This ring is the base of a lantern's cage. It stands on the fuel tank and lets air in. Datum: the tank's flat top, up positive.

- The tank's top is flat out to 93 mm across and rounds off to 97.
- Five pillars, 5.5 mm thick with 4 mm tails, stand on it at +13, equally spaced on a 76 mm circle. Their tails are peened underneath.
- A 58 mm glass tube passes through the middle from below.
- A threaded collar is brazed underneath, with its top face at +12, 70 mm outside and a 65.6 mm mouth. It needs something to centre it.
- A neck on the tank, 76 mm outside, reaches +10.
- At least 125 mm² of air must enter, sheltered from side wind.
- Loads: 35 N pull; 5 N·m twist, which is 26 N sideways at each pillar.
- Bright in damp rooms. 20,000 a year.

Side wind decides where the air comes in. Five 6 mm holes go through the flat top, midway between the pillars, and give 141 mm². They can be pierced in the same stroke as the pillar holes.

The ring is drawn from 1 mm stainless steel 304, which needs no coating. The thickness is for the pillar ends, where the twist tries to rock the sheet.

A 94 mm skirt reaches down to the tank and covers the neck. Its corner is restruck to 1.5 mm inside. The inner half of the skirt's edge lands on the tank's flat.

In the middle the sheet steps down 3.5 mm to a lip. The outside of that step fits the collar's 65.6 mm mouth and centres it for brazing. The lip's 60 mm opening leaves the glass 1 mm a side, so ring and glass don't touch. The pillar holes are 4.2 mm for the 4 mm tails.

The part in CadQuery (millimetres):

```python
"""Lower ring. Heights run from the lamp's floor; the tank's flat top, the brief's datum, is at FONT_H."""

import math

import cadquery as cq

FONT_H = 36
RING_D, RING_TOP, SKIRT_Z = 94, 49, FONT_H + 0.05  # the skirt's trimmed edge seats on the tank's flat top
LOWER_T = 1
RING_BEND = 1.5  # inside radius of the restruck corners, in thicknesses
OPENING_D, LIP_D, LIP_FOOT_D, LIP_Z = 60, 64, 63, 45.5  # the lip round the glass
PILLARS = 5
PILLAR_CIRCLE = 76
TAIL_HOLE = 4.2
AIR_D, AIR_CIRCLE = 6, 77

LOWER_R = RING_BEND * LOWER_T
OUTER_R = LOWER_R + LOWER_T

# the lip's wall leans outwards; each bend has one centre for both its radii
lean = math.atan2((LIP_D - LIP_FOOT_D) / 2, RING_TOP - LIP_Z)
setback = math.tan(math.pi / 4 - lean / 2)
foot_x, foot_z = LIP_FOOT_D / 2 - LOWER_R * setback, LIP_Z + LOWER_R
lip_x, lip_z = LIP_D / 2 + OUTER_R * setback, RING_TOP - OUTER_R
rim_x = RING_D / 2 - OUTER_R


def on_foot(r):
    """Where the foot's bend of radius r meets the lip's wall."""
    return (foot_x + r * math.cos(lean), foot_z - r * math.sin(lean))


def on_lip(r):
    """Where the lip's top bend of radius r meets the lip's wall."""
    return (lip_x - r * math.cos(lean), lip_z + r * math.sin(lean))


ring = (
    cq.Workplane("XZ")
    .moveTo(OPENING_D / 2, LIP_Z)
    .lineTo(foot_x, LIP_Z)
    .tangentArcPoint(on_foot(LOWER_R), relative=False)
    .lineTo(*on_lip(OUTER_R))
    .tangentArcPoint((lip_x, RING_TOP), relative=False)
    .lineTo(rim_x, RING_TOP)
    .tangentArcPoint((RING_D / 2, lip_z), relative=False)
    .lineTo(RING_D / 2, SKIRT_Z)
    .lineTo(RING_D / 2 - LOWER_T, SKIRT_Z)
    .lineTo(RING_D / 2 - LOWER_T, lip_z)
    .tangentArcPoint((rim_x, RING_TOP - LOWER_T), relative=False)
    .lineTo(lip_x, RING_TOP - LOWER_T)
    .tangentArcPoint(on_lip(LOWER_R), relative=False)
    .lineTo(*on_foot(OUTER_R))
    .tangentArcPoint((foot_x, LIP_Z - LOWER_T), relative=False)
    .lineTo(OPENING_D / 2, LIP_Z - LOWER_T)
    .close()
    .revolve(360, (0, 0, 0), (0, 1, 0))
)

top = cq.Workplane("XY", origin=(0, 0, RING_TOP))
ring = (
    ring.copyWorkplane(top)
    .polarArray(PILLAR_CIRCLE / 2, 0, 360, PILLARS)
    .hole(TAIL_HOLE)
)
ring = (
    ring.copyWorkplane(top)
    .polarArray(AIR_CIRCLE / 2, 180 / PILLARS, 360, PILLARS)
    .hole(AIR_D)
)

result = ring
```
